A laser cutter's electrical units, 3.2 kg in all, are wired on a bench and then go into the cabinet as one assembly. Design what carries them. Datum: its middle; u across, v up.

- Goes in through a doorway 444 wide and 407 high.
- Stands on four M4 standoffs at u ±198, v ±188, with 8.8 mm free behind. They are pressed into the cabinet's earthed steel wall.
- M4 threads, used from the front only:
  - controller: u -188/-2, v 92/182
  - 24 V supply: u 23/193, v 133
  - three drivers: u -180/-135/-90, v 12/-102
  - fourth driver: u -157/-43, v -177
  - filter: u 92/168, v -177
  - rail: u -56/200, v -45
  - two ducts: u ±190, v 42/-140
- The filter is earthed only through its metal case.
- Dry, indoors; 400 a year.

The filter settles the material. Its case needs bare metal under it, and paint would insulate it. The plate in turn is earthed through its four screws and the standoffs. Galvanised sheet conducts and doesn't rust, so the plate goes straight from the laser to assembly with no coating.

It is a flat plate of 420 x 400 mm with 5 mm corners. That covers the outermost fixings at u 200 and v ±188 with at least 10 mm to the edge, and still passes the doorway. At 2 mm thick and held at four corners, it carries 3.2 kg without folded edges, which would take up room at the doorway.

All 22 threads are press-in M4 nuts in 5.4 mm holes. Tapping 2 mm sheet would give fewer than three turns, and loose nuts can't be reached once the plate is in. The nuts stand 2 mm out behind, well within the 8.8 mm. The four standoff holes are 4.5 mm.

The model, in CadQuery:

```python
"""Mounting plate."""

import cadquery as cq

PLATE = 2
CLEAR = {3: 3.4, 4: 4.5, 5: 5.5, 6: 6.6, 8: 9}
CLINCH_HOLE = {3: 4.2, 4: 5.4, 5: 6.4}
PANEL = (420, 400)
PANEL_SCREWS = (396, 376)
DEVICE_ROW = -45
LOW_ROW = -177
CONTROLLER = dict(at=(-95, 137), size=(175, 110, 30), screws=[(x, y) for x in (-93, 93) for y in (-45, 45)])
LOW_SUPPLY = dict(at=(108, 133), size=(159, 97, 30), screws=[(-85, 0), (85, 0)])
DRIVER = dict(size=(34, 104, 76), screws=[(0, -57), (0, 57)])
DRIVER_PLACES = [(u, DEVICE_ROW) for u in (-180, -135, -90)]
ROTARY_DRIVER = dict(at=(-100, LOW_ROW), screws=[(v, u) for u, v in DRIVER["screws"]])
FILTER = dict(at=(130, LOW_ROW), size=(64, 44, 30), screws=[(-38, 0), (38, 0)])  # earthed by its case
DIN_RAIL = dict(at=(72, DEVICE_ROW), length=270, screws=[(-128, 0), (128, 0)])
DUCT = dict(size=(400, 25, 60), screws=[(-190, 0), (190, 0)])
DUCT_PLACES = [(0, 42), (0, -140)]


def unit_holes(unit, places=None):
    return [(x + u, y + v) for x, y in places or [unit["at"]] for u, v in unit["screws"]]


PANEL_NUTS = ([p for unit in (CONTROLLER, LOW_SUPPLY, FILTER, DIN_RAIL, ROTARY_DRIVER) for p in unit_holes(unit)]
              + unit_holes(DRIVER, DRIVER_PLACES) + unit_holes(DUCT, DUCT_PLACES))

result = (
    cq.Workplane("XY")
    .rect(*PANEL)
    .extrude(-PLATE)
    .edges("|Z")
    .fillet(5)
    .faces(">Z")
    .workplane(origin=(0, 0, 0))
    .rarray(*PANEL_SCREWS, 2, 2)
    .hole(CLEAR[4])
    .pushPoints(PANEL_NUTS)
    .hole(CLINCH_HOLE[4])
)
```
